- Job: the on/off button in the top of a toy drone, pressed by finger, sometimes squeezed or landed on.
- Datum: centreline, and the top of the switch's plunger at rest (0), up positive.
- Switch: 2 mm plunger, 3.4 N, 0.25 mm travel. It also returns the button. Its board sits in soft mounts, which give under a harder push.
- Housing: a 30.9 mm round opening whose collar has its underside at 2.7. The button must not fall out through it.
- The housing's outside is a sphere of radius 50 with its top at 6.8; the button continues it.
- Four fixed posts of about 2 mm, at radius 15, have their tops at 0.9. They must take heavy presses after about 0.6 mm.
- Below the collar, other posts leave a radius of 16.3 free.
- A red lamp beneath must show at the front rim.
- 100,000 a year, visible surface.

Three heights settle the section. A central stem reaches down to the plunger at 0. The flange's top is at 2.4, which leaves 0.3 mm below the collar, so the button rests on the switch and doesn't rattle far. The flange's underside is at 1.5, so it meets the posts after 0.6 mm, once the switch's board has given a little, and they take the rest of a squeeze.

The flange is 32.2 mm across: wider than the 30.9 mm opening, so it stays captive, and inside the 16.3 mm free radius. The body is 30.5 mm, with 0.2 mm clearance all round. A 9 mm gap in the flange lets the red light up to the front rim. It must stay there: a round button is free to turn in a round opening, and a turn of about 17° would bring the flange over the lamp. So the housing's designer is asked for two ribs under the collar, 1 mm wide and 1.2 mm deep, that stand just inside the ends of the gap with 0.2 mm play. They leave 6.6 mm for the light, and still overlap the flange by 0.3 mm when the button is down on the posts. The housing doesn't have them yet, and until it does, the button can turn and hide the lamp.

ABS moulds well in a 1 mm skin and takes gold paint. The mould is a plain two-plate one, parted at the flange. The stem is a cross of two ribs, 0.6 mm thick and 2.4 mm across at the root, and tapers for release. A round stem of 1.8 mm would be too thick behind a 1 mm skin: the top would sink over it, and the paint would show it.

CAD program (FreeCAD, mm):

```python
"""Cap. Height 0 here is 3.2 mm below the top of the resting plunger; the front is at 225 degrees from the x axis."""

import math
import FreeCAD as App
import Part
from FreeCAD import Vector

BALL_R, BALL_Z = 50, 43
HINGE_Z = 83
FRONT = 225
WALL = 0.9
DRAFT = 1
RIB_DRAFT = 0.6
CAP_D = 30.5
CAP_SEAT = 5.6
CAP_FLANGE_D = 32.2
CAP_STEM_W = 2.4  # the stem is a cross of two ribs
CAP_STEM_T = 0.6  # thin enough that the painted top doesn't sink over it
GLOW_W = 9  # the gap in the cap's flange by which the red light reaches its rim; the housing needs two ribs that stand in it, so that the cap can't turn
SKIN_T = 1  # of the cap's domed top
BOARD_T = 0.8
BOARD_Z = 0.9
SWITCH_H = 1.5


def tan(angle):
    return math.tan(math.radians(angle))


ORIGIN = Vector(0, 0, 0)
UP = Vector(0, 0, 1)
HUB_CENTRE = Vector(0, 0, BALL_Z - HINGE_Z)
SKIN_R = BALL_R - SKIN_T
SWITCH_Z = BOARD_Z + BOARD_T


def ball(radius, centre):
    return Part.makeSphere(radius, centre, Vector(0, 1, 0))


def peg(d, z0, z1, draft=DRAFT):
    """A round boss or core pin of diameter d at z0, which narrows toward z1."""
    height = z1 - z0
    return Part.makeCone(d / 2, d / 2 - height * tan(draft), height, Vector(0, 0, z0))


def rib(length, width, z0, z1, angle=0, draft=RIB_DRAFT):
    """A block of that length and width at z0, which narrows toward z1."""
    less = 2 * abs(z1 - z0) * tan(draft)
    ends = []
    for z, k in ((z0, 0), (z1, less)):
        x, y = (length - k) / 2, (width - k) / 2
        ends.append(Part.makePolygon([Vector(-x, -y, z), Vector(x, -y, z), Vector(x, y, z), Vector(-x, y, z), Vector(-x, -y, z)]))
    return Part.makeLoft(ends, True, True).rotated(ORIGIN, UP, angle)


def make_cap():
    top = BALL_R + HUB_CENTRE.z
    cap = peg(CAP_D, CAP_SEAT, top + 1).common(ball(BALL_R, HUB_CENTRE))

    # turned so that the flange's seam falls in the gap
    flange = Part.makeCylinder(CAP_FLANGE_D / 2, WALL, Vector(0, 0, CAP_SEAT - WALL)).rotated(ORIGIN, UP, FRONT)
    cap = cap.fuse(flange)

    gap = Part.makeBox(CAP_D, GLOW_W, top, Vector(0, -GLOW_W / 2, 0)).rotated(ORIGIN, UP, FRONT)
    cap = cap.cut(gap.cut(Part.makeCylinder(CAP_D / 2, top)))

    cap = cap.cut(peg(CAP_D - 2 * WALL, CAP_SEAT - WALL, top).common(ball(SKIN_R, HUB_CENTRE)))

    stem = [rib(CAP_STEM_W, CAP_STEM_T, top - WALL / 2, SWITCH_Z + SWITCH_H, angle=angle) for angle in (0, 90)]
    return cap.fuse(stem).removeSplitter()


result = make_cap()
Part.show(result)
```
